This part is the roof and both sides of a portable step transformer, and the handle lifts the whole unit by it. Sizes are in mm from the middle of the chassis's underside, x forward, z up.

- Chassis: 206 long, 128.2 wide, 154.1 high, with its own floor, front and rear. Tapped M4 holes: top (±97, ±42); each side x ±97 at z 33 and 115, x ±67 at z 6.
- Handle: M4 screws at (±38, 0), each pulling up with 105 N. Under each, a steel channel 120 long and 16 wide runs across the roof and shares the pull.
- Outlets at (75, ±31.5): bodies 12.8 x 21.4, with snap barbs 14.3 across that grip sheet up to 1.1 thick.
- Heat: 17 W has to leave the case. IP20, indoors.
- Width on the shelf: 155.
- Volume: 3,000 a year.

Roof and sides are one U of 0.91 mm DC01 steel, 207 x 130 x 155 mm. Lifting it off opens the unit from above and from both sides. The outlets' barbs take sheet up to 1.1 mm, which leaves them 0.2 mm of play.

The roof can't carry the handle alone. Each screw makes a moment of 105 x 130 / 4 = 3,410 N mm. Half the roof's length, with a section modulus of 14 mm³, would see about 240 MPa, and DC01 may yield at 140 MPa. So the channels are spot welded under it before painting.

Eight louvres a side let the heat out. Each opens downward by 2.6 mm, far below the 12.5 mm that IP20 allows, and together they give about 21 cm².

One press die pierces the holes and forms louvres and bends. The screw holes are 5.2 mm, so sixteen M4 screws can find their threads with 0.6 mm of play all round.

The part in FreeCAD (millimetres):

```python
"""Cover."""

import FreeCAD as App
import Part
from FreeCAD import Vector

SIDES = (-1, 1)
M4_CLEAR = 4.5

LENGTH, WIDTH, HEIGHT = 207, 130, 155
SHEET = 0.91
COVER_BEND = 2
END_X = LENGTH / 2 - 0.5
SCREW_INSET = 6
SCREW_CLEAR = 5.2
SCREW_X = END_X - SCREW_INSET
TOP_SCREWS = [(sx * SCREW_X, sy * 42) for sx in SIDES for sy in SIDES]
END_SCREWS = [(sx * SCREW_X, z) for sx in SIDES for z in (33, 115)]
SILL_SCREWS = [(sx * 67, SCREW_INSET) for sx in SIDES]
# Each screw: point on the outer face, direction into the cover
COVER_SCREWS = [(Vector(x, y, HEIGHT), Vector(0, 0, -1)) for x, y in TOP_SCREWS]
COVER_SCREWS += [(Vector(x, s * WIDTH / 2, z), Vector(0, -s, 0)) for s in SIDES for x, z in END_SCREWS + SILL_SCREWS]
LOUVRE_L, LOUVRE_W, LOUVRE_H = 56, 15, 3.5
LOUVRE_X, LOUVRE_Z, LOUVRE_PITCH, LOUVRE_ROWS = 45, 41, 18, 4
LOUVRES = [(sx * LOUVRE_X, LOUVRE_Z + LOUVRE_PITCH * row) for sx in SIDES for row in range(LOUVRE_ROWS)]
HANDLE_CENTRES = 76
OUTLETS = [(75, sy * 31.5) for sy in SIDES]  # 110 V, 220 V
CUTOUT = (13.1, 21.7)
CUTOUT_R = 0.5


def rounded_block(width, height, radius):
    """A block as long as the cover, with its two long top edges rounded."""
    block = Part.makeBox(LENGTH, width, height, Vector(-LENGTH / 2, -width / 2, 0))
    edges = [e for e in block.Edges if e.BoundBox.XLength > LENGTH / 2 and e.CenterOfMass.z > height / 2]
    return block.makeFillet(radius, edges)


def prism(points, direction):
    """The closed polygon through points, extruded along direction."""
    return Part.Face(Part.makePolygon(points + points[:1])).extrude(direction)


# Louvre hood, lying on XY and open towards -y
wedge = prism(
    [
        Vector(-LOUVRE_L / 2, -LOUVRE_W / 2, 0),
        Vector(-LOUVRE_L / 2, LOUVRE_W / 2, 0),
        Vector(-LOUVRE_L / 2, -LOUVRE_W / 2, LOUVRE_H),
    ],
    Vector(LOUVRE_L, 0, 0),
)
ends = prism(
    [
        Vector(-LOUVRE_L / 2, -LOUVRE_W, 0),
        Vector(LOUVRE_L / 2, -LOUVRE_W, 0),
        Vector(LOUVRE_L / 2 - 2 * LOUVRE_H, -LOUVRE_W, 2 * LOUVRE_H),
        Vector(-LOUVRE_L / 2 + 2 * LOUVRE_H, -LOUVRE_W, 2 * LOUVRE_H),
    ],
    Vector(0, 2 * LOUVRE_W, 0),
)
hood = wedge.common(ends)
hollow = hood.translated(Vector(0, 0, -SHEET))

walls = [
    App.Placement(
        Vector(0, s * WIDTH / 2, 0),
        App.Rotation(Vector(-s, 0, 0), Vector(0, 0, 1), Vector(0, s, 0), "XYZ"),
    )
    for s in SIDES
]
places = [(wall * App.Placement(Vector(x, z, 0), App.Rotation())).toMatrix() for wall in walls for x, z in LOUVRES]

cover = rounded_block(WIDTH, HEIGHT, COVER_BEND + SHEET)
cover = cover.cut(rounded_block(WIDTH - 2 * SHEET, HEIGHT - SHEET, COVER_BEND))
cover = cover.multiFuse([hood.transformed(place) for place in places]).removeSplitter()
cover = cover.cut([hollow.transformed(place) for place in places])

holes = [Part.makeCylinder(SCREW_CLEAR / 2, 2 * SHEET, at, inward) for at, inward in COVER_SCREWS]
for sx in SIDES:
    at = Vector(sx * HANDLE_CENTRES / 2, 0, HEIGHT)
    holes.append(Part.makeCylinder(M4_CLEAR / 2, 2 * SHEET, at, Vector(0, 0, -1)))
for x, y in OUTLETS:
    corner = Vector(x - CUTOUT[0] / 2, y - CUTOUT[1] / 2, HEIGHT - 2 * SHEET)
    cutout = Part.makeBox(CUTOUT[0], CUTOUT[1], 2 * SHEET, corner)
    holes.append(cutout.makeFillet(CUTOUT_R, [e for e in cutout.Edges if e.BoundBox.ZLength > SHEET]))
cover = cover.cut(holes).removeSplitter()

result = cover
Part.show(result)
```
